The electrical box on a robot's foot has to be closed on top against dust and brief immersion (IP67), yet open quickly for service; 600 are built a year. Taking the middle of the box's flat milled seat, 263 x 693 mm, as datum, the opening runs from −44 to 104 mm across and ±315 mm along, with a 5 mm sponge gasket round it in a rebate 10.5 mm wide and 3.4 mm deep. Sixteen M6 threads wait outside the rebate: seven each at −62 and 122 mm across, spaced 112 mm from −336 to 336, and one at each end at 30 mm across.

Since the rebate sets the gasket's squeeze, the lid only has to be flat and be pulled down onto metal. A plain 3 mm sheet does that. Under a metre of water, 0.01 MPa on the 184 mm between the screw rows bends it to about 0.75 × 0.01 × (184/3)² = 28 MPa, and the pressure pushes it further onto the gasket.

It measures 260 x 690 mm, so the seat shows about 1.5 mm all round and no edge sticks out to be caught. The sixteen 6.6 mm holes leave play for M6. Laser cutting makes outline and holes in one go, with no tool to pay for at this volume. Both edges are chamfered 0.5 mm for fingers and for the paint, which thins on sharp edges.

The model, in OpenSCAD:

```openscad
// Box lid.

$fn = 96;
eps = 1;

EDGE_BREAK = 0.5;
CLEAR = 6.6;  // M6

LID_SIZE = [260, 690];
LID_T = 3;
LID_RADIUS = 12;
COVER_SCREWS = [-336 : 112 : 336];
LID_SPOTS = concat(
    [for (x = [-62, 122], y = COVER_SCREWS) [x, y]],
    [for (y = [-336, 336]) [30, y]]
);

// A plate whose outline is chamfered on both sides.
module broken_plate(size, radius, thickness) {
    hull()
        for (x = [-1, 1], y = [-1, 1])
            translate([x * (size[0] / 2 - radius), y * (size[1] / 2 - radius), 0]) {
                cylinder(r = radius - EDGE_BREAK, h = thickness);
                translate([0, 0, EDGE_BREAK])
                    cylinder(r = radius, h = thickness - 2 * EDGE_BREAK);
            }
}

module clearance(d, spots, thickness) {
    for (spot = spots)
        translate([spot[0], spot[1], -eps])
            cylinder(d = d, h = thickness + 2 * eps);
}

difference() {
    broken_plate(LID_SIZE, LID_RADIUS, LID_T);
    clearance(CLEAR, LID_SPOTS, LID_T);
}
```
